Each 400 V phase leaves a transformer through a copper stem, 30 across, that stands upright in a porcelain bushing. At its lower end, in the oil, we need a piece that holds the stem down against the pull of its top nut and connects it to the winding's flexible link. 1500 a year.

The datum is the face that bears upward, through a 2 mm pressboard washer, on a porcelain whose underside is flat from 32 to 65 across. The link's end is 40 wide and 10 thick, with an M12 bolt 56 below the datum. It lies upright, its contact face 17 in front of the stem's axis. Bolts of the neutral bar come within 31 behind the axis; the tank's wall is 78.8 in front. On the middle phase the link folds back under itself, and its lower end reaches up to 78 below the datum, from 7.5 in front of the axis to 2.5 behind it.

The nut pulls 10 kN and is tightened with 55 N·m. Current is 909 A for decades, and 20 kA for 2 s in a fault. The oil reaches 100 °C.

Holding and conducting are joined in one piece of ETP copper, so there is no extra contact to age in the oil. Collar and palm differ too much for bar stock: cutting the palm from a 54 round would turn most of that length into chips. So the piece is hot-forged, then milled, drilled and bored.

The collar is 54 across and 28 high. On the porcelain it bears from 32 to 54: 10 kN / 1490 mm² = 6.7 MPa.

The stem is brazed into a socket 22 deep, with 0.05 of gap a side. That gives 2070 mm² of joint, 4.8 MPa under the pull, and the nut's torque can't unscrew it.

The palm is 40 x 12 and 48 long, with a 13.5 hole 20 from its end for a square lap. It ends 76 below the datum, only 2 above the lower end of the middle phase's link, so it can't be made longer. It carries 909 / 480 = 1.9 A/mm². Its middle lies 11 in front of the axis, which puts its face against the link and keeps the bolt's end away from the neutral bar.

The model, in FreeCAD:

```python
"""Stem foot. Brazed on the stem: a collar under the inner porcelain, and a palm for the link."""

import FreeCAD as App
import Part
from FreeCAD import Vector

CLEAR = {3: 3.4, 5: 5.5, 6: 6.6, 8: 9, 10: 11, 12: 13.5, 16: 17.5, 20: 22}  # ISO 273
BRAZE_GAP = 0.05
CUSHION_T = 2  # between porcelain and metal
BASE_H = 80
PAN_H, COLLAR_H = 155, 55
RIM_T = 8
FIN_H = 700
SEAM_ROOM = 5  # for weld seams, above and below the cooling fins on the tank's wall
POST_Z, POST_H = BASE_H + PAN_H, FIN_H + 2 * SEAM_ROOM
COLLAR_Z = POST_Z + POST_H
RIM_Z = COLLAR_Z + COLLAR_H
GASKET_Z = RIM_Z + RIM_T
STOP_T = 6
UNDER_Z = GASKET_Z + STOP_T
LV_Y = -190
LV_STEM = 30
INNER_H = 32
STEM_FOOT_D, STEM_FOOT_H, STEM_SOCKET = 54, 28, 22
PALM_L, PALM_T, PALM_Y = 48, 12, -201
INNER_Z = UNDER_Z - CUSHION_T - INNER_H
STEM_FOOT_Z = INNER_Z - CUSHION_T  # the face that bears up on the inner porcelain
BAR_W = 40
PALM_BOLT_Z = STEM_FOOT_Z - STEM_FOOT_H - PALM_L + BAR_W / 2

collar = Part.makeCylinder(STEM_FOOT_D / 2, STEM_FOOT_H, Vector(0, 0, -STEM_FOOT_H))
socket = Part.makeCylinder(LV_STEM / 2 + BRAZE_GAP, STEM_SOCKET, Vector(0, 0, -STEM_SOCKET))

palm_front = PALM_Y - LV_Y - PALM_T / 2
palm = Part.makeBox(BAR_W, PALM_T, PALM_L, Vector(-BAR_W / 2, palm_front, -STEM_FOOT_H - PALM_L))
bolt_hole = Part.makeCylinder(
    CLEAR[12] / 2, PALM_T, Vector(0, palm_front, PALM_BOLT_Z - STEM_FOOT_Z), Vector(0, 1, 0)
)

result = collar.cut(socket).fuse(palm.cut(bolt_hole)).removeSplitter()
Part.show(result)
```
